Fixed stub axle for the wheels of a small tracked robot. All lengths are from its inner end, in mm.

- The inner end is clamped by an M4 screw that reaches 4 to 4.5 into it. The axle must be held from turning meanwhile.
- The wheel turns on two bearings, bore 4. Their outer faces stand at 8.4 and 30.6. The inner ring is 4.9 across, and the outer ring next to it must not be touched.
- Outboard, an M2x5 screw with a 0.3 washer keeps the wheel on; the wheel must stay free.
- Screw heads on the wheel sweep past from 6 to 9, no nearer than 5.7 to the axis.
- Load: 53 N across the axle at 19.5, from track tension.
- Dusty indoor floors; the owner fits and removes it by hand.
- 20,000 a year.

The wheel has to slide on by hand and the bearing seat must stay bright, so I turn the axle from 303 stainless, which cuts freely and needs no plating on the fit.

The journal is 3.98 mm. Load at mid-wheel sits 11.1 mm from its shoulder: 53 × 11.1 = 590 N mm, or 95 MPa. The body is 8 mm across, to give the clamped end a broad face, and still clears the passing screw heads. Its M4 hole ends inside the body, so it doesn't weaken the journal.

An 8 mm shoulder would rub on the bearing's outer ring. A 4.8 mm step, 0.5 long, meets only the inner ring. The axle is 31 mm long, which leaves the wheel 0.4 mm of end play under the washer.

Two milled flats, 7 mm across and 5.5 long, take a thin spanner ahead of the screw heads.

The model, in CadQuery:

```python
"""Axle."""

import cadquery as cq

SHEET = 2  # deck, side plates, arms and discs
LEAD_IN = 0.3
PLATE_Y = 75.5  # outer face
TRACK_Y = 101.5
WHEEL_GAP = 17
BEARING_FLANGE = (8.2, 0.6)
WHEEL_W = WHEEL_GAP + 2 * SHEET
THRUST_H = 4.5
ARM_Y = PLATE_Y + THRUST_H  # inner face
AXLE_Y = ARM_Y + SHEET
AXLE_D, AXLE_JOURNAL, AXLE_STEP, WHEEL_END_PLAY = 8, 3.98, (4.8, 0.5), 0.4
AXLE_SHOULDER = TRACK_Y - WHEEL_W / 2 - BEARING_FLANGE[1] - AXLE_Y
AXLE_L = AXLE_SHOULDER + WHEEL_W + 2 * BEARING_FLANGE[1] + WHEEL_END_PLAY
AXLE_M4, AXLE_M2 = (5.6, 6.7), (6.5, 7.5)  # depth of thread and of hole
AXLE_FLATS, AXLE_FLAT_L = 7, 5.5  # a spanner holds it here while its screw is tightened


def turned(profile):
    """A solid of revolution about z from (radius, z) corners."""
    return cq.Workplane("XZ").polyline(profile).close().revolve(360, (0, 0), (0, 1))


def drilled(d, pitch, thread, depth):
    """A blind tapped hole from z = 0 upward, with its lead-in and the drill's point."""
    core = (d - pitch) / 2
    return turned([(0, 0), (d / 2 + 0.1, 0), (d / 2, 0.1), (d / 2, thread), (core, thread), (core, depth), (0, depth + 0.6 * core)])


def axle_profile():
    body, journal, step, c = AXLE_D / 2, AXLE_JOURNAL / 2, AXLE_STEP[0] / 2, LEAD_IN
    end = AXLE_SHOULDER - AXLE_STEP[1]  # the step bears on the bearing's inner ring only
    return [(body - c, 0), (body, c), (body, end - c), (body - c, end), (step, end), (step, AXLE_SHOULDER), (journal, AXLE_SHOULDER), (journal, AXLE_L - c), (journal - c, AXLE_L)]


flats = (
    cq.Workplane("XY")
    .polarArray(AXLE_FLATS / 2, 0, 360, 2)
    .box(AXLE_D, AXLE_D, AXLE_FLAT_L, centered=(False, True, False))
)

axle = (
    turned([(0, 0), *axle_profile(), (0, AXLE_L)])
    .cut(drilled(4, 0.7, *AXLE_M4))
    .cut(drilled(2, 0.4, *AXLE_M2).rotate((0, 0, 0), (1, 0, 0), 180).translate((0, 0, AXLE_L)))
    .cut(flats)
)

result = axle
```
